- Core of a toy robot's forearm: it holds the elbow's ball and carries the pieces of the hand.
- Datum: middle of its underside; x towards the hand, z up.
- Ball: 10.2 mm across, centre at x -16, y 0, z 5.6 mm, on a stem that comes from -x.
- The elbow bends at least 70 degrees up and down and 25 sideways, and twists freely.
- Above, at z 9.6 mm, and below, at z 0, pieces press on by 4.8 x 1.7 mm studs at x and y ±4 mm. Those above need studs; those below bring them.
- Holding torque: a 9 g forearm at 32 mm and 5 g at 64 mm, together 6 mN m, without creeping.
- A child snaps the ball in and out, dry.
- 150,000 a year.

The ball must snap in, yet hold 6 mN m by friction alone, so the socket needs spring. I put two jaws on the end of a hollow 2 x 2 brick, all one ABS moulding.

Each jaw is 3.5 mm thick and free for 6.8 mm behind the ball's centre. The spherical seat measures 10.11 mm, so the ball keeps each jaw 0.045 mm open. I estimate 20 mN m of friction, to be tested.

A groove guides the ball in over a ridge that opens each jaw 0.11 mm. As a plain cantilever that is 3 x 2200 x 3.5 x 0.11 / (2 x 6.8²) = 27 MPa, which ABS bears.

A 3.4 mm window pierces each jaw at the ball. Pockets outside, deeper near the root, keep the plastic from getting thick there. The brick part has 1.5 mm walls, a central tube for the studs below and four studs on top. Slides form the windows and the seat.

The part in CadQuery (millimetres):

```python
"""Socket brick."""

from math import radians, sqrt, tan
import cadquery as cq

PITCH = 8.0
PLATE = 3.2
BRICK = 3 * PLATE
PLAY = 0.1  # each side of a piece stays this far inside the grid
TWO = 2 * PITCH - 2 * PLAY
ROOF = 1.2
STUD_D, STUD_H = 4.8, 1.7
SEAT = STUD_D - 0.02  # what walls, tubes and pips leave for a stud at their mouth; their draft tightens it further in
TUBE_D = sqrt(2) * PITCH - SEAT
BALL_D = 10.2
DRAFT = 0.6
SLOPE = tan(radians(DRAFT))
BALL_X, BALL_Z = 2 * PITCH, 5.6  # from the middle and the underside of a brick
FORK_H, FORK_GAP, FORK_WINDOW, FORK_POCKET = 7.8, 8.6, 3.4, 1.8
FORK_WELL = (2.4, 3.0)  # the deeper end of each pocket: long, deep
FORK_DEPTH = 6.8  # from the ball to the root of the jaws, so that they spring
BALL_SEAT, BALL_THROAT, BALL_RIDGE = BALL_D - 0.09, BALL_D - 0.22, 2.8


def tube(height, diameter=TUBE_D, bore=SEAT):
    """What grips the studs from inside: a tube between four."""
    outside = cq.Solid.makeCone(diameter / 2, diameter / 2 + height * SLOPE, height)
    inside = cq.Solid.makeCone(bore / 2, bore / 2 - height * SLOPE, height)
    return cq.Workplane(obj=outside).cut(cq.Workplane(obj=inside))


def hollow_block(height):
    """A plate, tile or brick, two studs wide and two long, without its studs."""
    cavity = cq.Workplane("XY").rect(PITCH + SEAT, PITCH + SEAT).extrude(height - ROOF, taper=DRAFT)
    return (
        cq.Workplane("XY")
        .rect(TWO, TWO)
        .extrude(height, taper=DRAFT)
        .cut(cavity)
        .union(tube(height - ROOF))
    )


def ball_way(ball):
    """The seat of a ball at (ball, 0, BALL_Z), and the groove by which it comes from -x; the ridge in it ends at the jaw's window."""
    r = BALL_SEAT / 2
    room = (
        cq.Workplane("XZ", origin=(ball, 0, BALL_Z))
        .moveTo(-PITCH, 0)
        .lineTo(-PITCH, r)
        .lineTo(0, r)
        .threePointArc((r / sqrt(2), r / sqrt(2)), (r, 0))
        .close()
        .revolve(360, (0, 0), (1, 0))
    )
    across = cq.Workplane("YZ", origin=(ball, 0, BALL_Z))
    throat = across.circle(BALL_THROAT / 2).extrude(PITCH, both=True)
    ridge = across.rect(2 * BALL_D, BALL_RIDGE).extrude(PITCH, both=True).cut(throat)
    return room.cut(ridge)


def fork(root, ball):
    """Two windowed jaws that reach from x = root toward -x, round a ball at (ball, 0, BALL_Z)."""
    tip = ball - FORK_H / 2 - PLAY
    outer, inner = TWO / 2 - PLAY, FORK_GAP / 2
    lead = 1.2  # lead-in for the ball
    jaws = (
        cq.Workplane("XY", origin=(0, 0, BALL_Z))
        .moveTo(root, -outer)
        .lineTo(root, outer)
        .lineTo(tip + lead, outer)
        .lineTo(tip, outer - lead)
        .lineTo(tip, inner + lead)
        .lineTo(tip + lead, inner)
        .lineTo(ball + FORK_DEPTH - inner, inner)
        .threePointArc((ball + FORK_DEPTH, 0), (ball + FORK_DEPTH - inner, -inner))
        .lineTo(tip + lead, -inner)
        .lineTo(tip, -inner - lead)
        .lineTo(tip, -outer + lead)
        .lineTo(tip + lead, -outer)
        .close()
        .extrude(FORK_H, both=True, taper=DRAFT)
    )
    profile = (
        cq.Workplane("XZ")
        .moveTo(ball, BALL_Z - FORK_H / 2)
        .lineTo(root, BALL_Z - FORK_H / 2)
        .lineTo(root, BALL_Z + FORK_H / 2)
        .lineTo(ball, BALL_Z + FORK_H / 2)
        .threePointArc((ball - FORK_H / 2, BALL_Z), (ball, BALL_Z - FORK_H / 2))
        .close()
        .extrude(TWO, both=True)
    )
    window = cq.Workplane("XZ").moveTo(ball, BALL_Z).circle(FORK_WINDOW / 2).extrude(TWO / 2, both=True)
    jaws = jaws.intersect(profile).cut(window)
    for way in (1, -1):
        face = cq.Workplane("XZ", origin=(0, -way * TWO / 2, 0))
        pocket = (
            face.moveTo(ball, BALL_Z - FORK_WINDOW / 2)
            .rect(root - ball - 0.4, FORK_WINDOW, centered=False)
            .extrude(-way * FORK_POCKET)
        )
        well = (
            face.moveTo(root - 0.4 - FORK_WELL[0] / 2, BALL_Z)
            .rect(FORK_WELL[0], FORK_WINDOW)
            .extrude(-way * FORK_WELL[1])
        )
        jaws = jaws.cut(pocket).cut(well)
    return jaws.cut(ball_way(ball))


studs = (
    cq.Workplane("XY", origin=(0, 0, BRICK))
    .rarray(PITCH, PITCH, 2, 2)
    .circle(STUD_D / 2)
    .extrude(STUD_H)
)

result = (
    hollow_block(BRICK)
    .union(studs)
    .faces(">Z")
    .edges()
    .fillet(0.2)
    .union(fork(2 * PLAY - TWO / 2, -BALL_X))
)
```
